We need the moving block that joins a guide slider, a ball nut and one foot of a gantry bridge. The datum is the screw axis at the block's far face: x across, y toward the motor, z up.

Below is the slider, 27 mm wide, top at z = -18, with M3 threads 3.5 mm deep at x = ±10, y = 13.5 and 33.5. The nut comes in from the motor side. Its flange bears at y = 65, its body is 28 mm diameter and 40 long, and six M5 screws sit on a 38 mm circle at 0, ±45, 180 and ±135°. The screw is 16 mm. The foot lies on z = 20, with M4 screws at x = ±18, y = 17 and 45, and 3 mm pins at x = ±18, y = 31.

Worst loads are 678 N along the screw and 14.4 N m in pitch. Keep less than 29 mm from the axis sideways, where a drag chain runs past the left block. 800 a year, for a dry room.

One milled block of 6061-T6, 47 × 65 × 40 mm, ties the three neighbours together without joints between them.

A recess 27.1 mm wide and 2 mm deep straddles the slider and keeps the block straight on it. The slider's screws can only come from above, so four 6 mm counterbores go down 35 mm and leave 3 mm under the heads. They cut into the nut bore and the screw's hole, so these screws go in before the nut. Pitching pulls on one pair of them with 14.4 N m / 20 mm = 720 N, or 360 N each.

The nut bore is 28.2 mm and 41 mm deep. Its 0.1 mm of play all round lets the nut find the screw's line before its flange is tightened. An 18 mm hole lets the screw through.

The foot's threads and pressed pins stand at x = ±18, outside the bore. Each flank also has two M3 threads.

The model, in CadQuery:

```python
"""Base carriage. Drilled for the long block and for the foot, which covers its top."""

import math
import cadquery as cq

PITCH = {1.6: 0.35, 2.5: 0.45, 3: 0.5, 4: 0.7, 5: 0.8}
CLEARANCE = {3: 3.4, 4: 4.5, 5: 5.5}
COUNTERBORE = {3: 6, 4: 8, 5: 9.5}
DRILL_POINT = 140
LEAD_IN = 0.5
DOWEL_PRESS_D = 2.97
DOWEL_IN_PLATE = 4.5
DOWEL_PILOT_D, DOWEL_LEAD_IN, PAST_REAMER = 2.8, 0.3, 0.6
LONG_BLOCK_HOLES = [(x, y) for y in (-10, 10) for x in (-10, 10)]
LONG_BLOCK_Y = 23.5  # its middle, from the carriage's far face
NUT_PCD = 38
NUT_HOLES = [(NUT_PCD / 2 * math.cos(math.radians(a)), NUT_PCD / 2 * math.sin(math.radians(a))) for a in (-45, 0, 45, 135, 180, 225)]
CARRIAGE_W, CARRIAGE_L, CARRIAGE_H = 47, 65, 40
CARRIAGE_RECESS_W, CARRIAGE_RECESS = 27.1, 2
BLOCK_SCREW_GRIP = 3
SCREW_HOLE_D, NUT_BORE_D, NUT_BORE = 18, 28.2, 41  # the flange is screwed down when both bearings hold the screw on its line
TOOL_THREAD, NUT_THREAD, FLANK_THREAD = 7.5, 11.5, 5
FLANK_HOLES = [(33, -5), (33, 5)]
FOOT_HOLES, FOOT_DOWELS = ([(x, y) for y in rows for x in (-18, 18)] for rows in ((17, 45), (31,)))


def tap_drill(d):
    return round(d - PITCH[d], 2)


def drilled_depth(d, thread):
    """Depth of the full tap drill under a blind thread."""
    return thread + 2 * PITCH[d]


def point_length(d):
    return d / 2 / math.tan(math.radians(DRILL_POINT / 2))


def turned(*points):
    """A solid of revolution about Z through (radius, z) points."""
    return cq.Workplane("XZ").polyline(points).close().revolve(360, (0, 0, 0), (0, 1, 0)).val()


def blind_thread(d, thread):
    """What a blind tapped hole takes away, from z = 0 down."""
    r, depth = tap_drill(d) / 2, drilled_depth(d, thread)
    return turned((0, 0), (0, -depth - point_length(2 * r)), (r, -depth), (r, -thread), (d / 2, -thread), (d / 2, 0))


def dowel_hole(d, depth, beyond):
    """What a blind reamed hole takes away, from z = 0 down; its pilot drill goes on beyond the reamer."""
    r, pilot = d / 2, DOWEL_PILOT_D / 2
    return turned((0, 0), (0, -depth - beyond - point_length(DOWEL_PILOT_D)), (pilot, -depth - beyond), (pilot, -depth), (r, -depth), (r, -DOWEL_LEAD_IN), (r + DOWEL_LEAD_IN, 0))


tool, nut, flank = blind_thread(4, TOOL_THREAD), blind_thread(5, NUT_THREAD), blind_thread(3, FLANK_THREAD)
dowel = dowel_hole(DOWEL_PRESS_D, DOWEL_IN_PLATE, PAST_REAMER)
flange_face = cq.Workplane(cq.Plane(origin=(0, CARRIAGE_L, 0), xDir=(-1, 0, 0), normal=(0, 1, 0)))
top_face = cq.Workplane("XY", origin=(0, 0, CARRIAGE_H / 2))

recess = cq.Workplane("XY", origin=(0, 0, -CARRIAGE_H / 2)).box(
    CARRIAGE_RECESS_W, CARRIAGE_L, CARRIAGE_RECESS, centered=(True, False, False)
)
part = (
    cq.Workplane("XY")
    .box(CARRIAGE_W, CARRIAGE_L, CARRIAGE_H, centered=(True, False, True))
    .cut(recess)
)
part = (
    part.copyWorkplane(flange_face)
    .pushPoints([(0, 0)])
    .cboreHole(SCREW_HOLE_D, NUT_BORE_D, NUT_BORE)
    .faces(">Y")
    .edges("%CIRCLE")
    .chamfer(LEAD_IN)
)
part = (
    part.copyWorkplane(flange_face)
    .pushPoints(NUT_HOLES)
    .cutEach(lambda loc: nut.moved(loc), True)
)
part = (
    part.copyWorkplane(top_face)
    .pushPoints([(x, LONG_BLOCK_Y + y) for x, y in LONG_BLOCK_HOLES])
    .cboreHole(CLEARANCE[3], COUNTERBORE[3], CARRIAGE_H - CARRIAGE_RECESS - BLOCK_SCREW_GRIP)
    .pushPoints(FOOT_HOLES)
    .cutEach(lambda loc: tool.moved(loc), True)
    .pushPoints(FOOT_DOWELS)
    .cutEach(lambda loc: dowel.moved(loc), True)
)
for side in (-1, 1):
    for y, z in FLANK_HOLES:
        part = part.cut(flank.moved(cq.Location((side * CARRIAGE_W / 2, y, z), (0, side * 90, 0))))

result = part
```
